- A dark pane in a robot vacuum's bumper. Infrared sensors look through two of the three, and all should hide what is behind.
- Opening: 49.3 wide, 35.3 high, from 32.85 to 68.15 mm above the floor, corners of about 2 mm. The front one is cut square to its pane, the two side ones 9.6° askew.
- The bumper's wall is 2 mm thick and curved, with an outer radius of 169.9 mm at the opening's foot, and leans inward by 0.6° going up.
- The pane goes in from inside. It should look set back within a frame.
- Room: nothing inside a radius of 164 mm, since the bumper moves 4 mm toward fixed parts.
- The bumper also has parts of its own there. Two spring seats stand behind the front pane, out to a radius of 165.6 mm and up to 41.8 mm above the floor. Just ahead of each side opening a rib stands on the wall's inner face, 26.2 mm from the pane's middle. Its head, at a radius of up to 163.4 mm, reaches about 2 mm over the pane's edge.
- The bumper meets walls and furniture at 0.32 m/s with 3.3 kg behind it.
- Three to a robot, 90,000 a year.

Each hit carries ½ × 3.3 kg × 0.32² = 0.17 J and may land on the pane, so it is polycarbonate. A tint that passes infrared hides the sensors. Injection moulding gives the curved faces directly.

The pane is 49 × 35 mm, which leaves 0.15 mm all round at the front and up to 0.7 mm at the upright edges of the side openings. Behind the wall it widens by 1.6 mm on every side into a flange 1.2 mm thick, which covers these gaps. The flange is glued to the wall's inner face. A knock on the pane from outside pulls on this glue, so the joint is to be tested.

The outer face follows the bumper's curve and lean. Inside a border of 2.5 mm it lies 0.4 mm deeper, which makes the frame without another piece. The thickness is 3.2 mm at the border and 2.8 mm in the middle. The back stays at a radius of about 166 mm, clear of the fixed parts. It passes the spring seats by 1 mm. The flange ends 26.1 mm from the pane's middle, only 0.1 mm short of the rib, so it can't be wider there. A side pane is put in a little to the rear and slid forward between the rib's head and the wall, where 4.1 mm is free for its 3.2 mm.

The model, in CadQuery:

```python
"""Bumper window."""

import math
import cadquery as cq

WALL = 2
DRAFT = 0.6
BODY_R = 170
SHELL_Z = 19.5  # lower edge of the bumper, above the floor
WINDOW_W = 49
WINDOW_Z = (33, 68)
WINDOW_FRAME = 2.5


def slope(height, draft=DRAFT):
    return height * math.tan(math.radians(draft))


def skin_r(z):
    """Outer radius of the bumper at a height."""
    return BODY_R - slope(z - SHELL_Z)


def window_opening(grow=0):
    return (
        cq.Workplane("YZ", origin=(160, 0, sum(WINDOW_Z) / 2))
        .rect(WINDOW_W + 2 * grow, WINDOW_Z[1] - WINDOW_Z[0] + 2 * grow)
        .extrude(15)
        .edges("|X")
        .fillet(max(2 + grow, 1))
    )


def wall_band(z0, z1, outside, inside):
    """A band that follows the side wall, between two depths under its outer face."""
    return (
        cq.Workplane("XZ")
        .polyline([
            (skin_r(z0) - inside, z0),
            (skin_r(z0) - outside, z0),
            (skin_r(z1) - outside, z1),
            (skin_r(z1) - inside, z1),
        ])
        .close()
        .revolve(40, (0, 0, 0), (0, 1, 0))
        .rotate((0, 0, 0), (0, 0, 1), -20)
    )


pane = window_opening().intersect(wall_band(20, 75, 0, WALL + 0.5))
pane = pane.union(window_opening(1.6).intersect(wall_band(20, 75, WALL, WALL + 1.2)))  # glue flange
pane = pane.cut(window_opening(-WINDOW_FRAME).intersect(wall_band(20, 75, -1, 0.4)))  # the pane lies deeper than its frame

result = pane
```
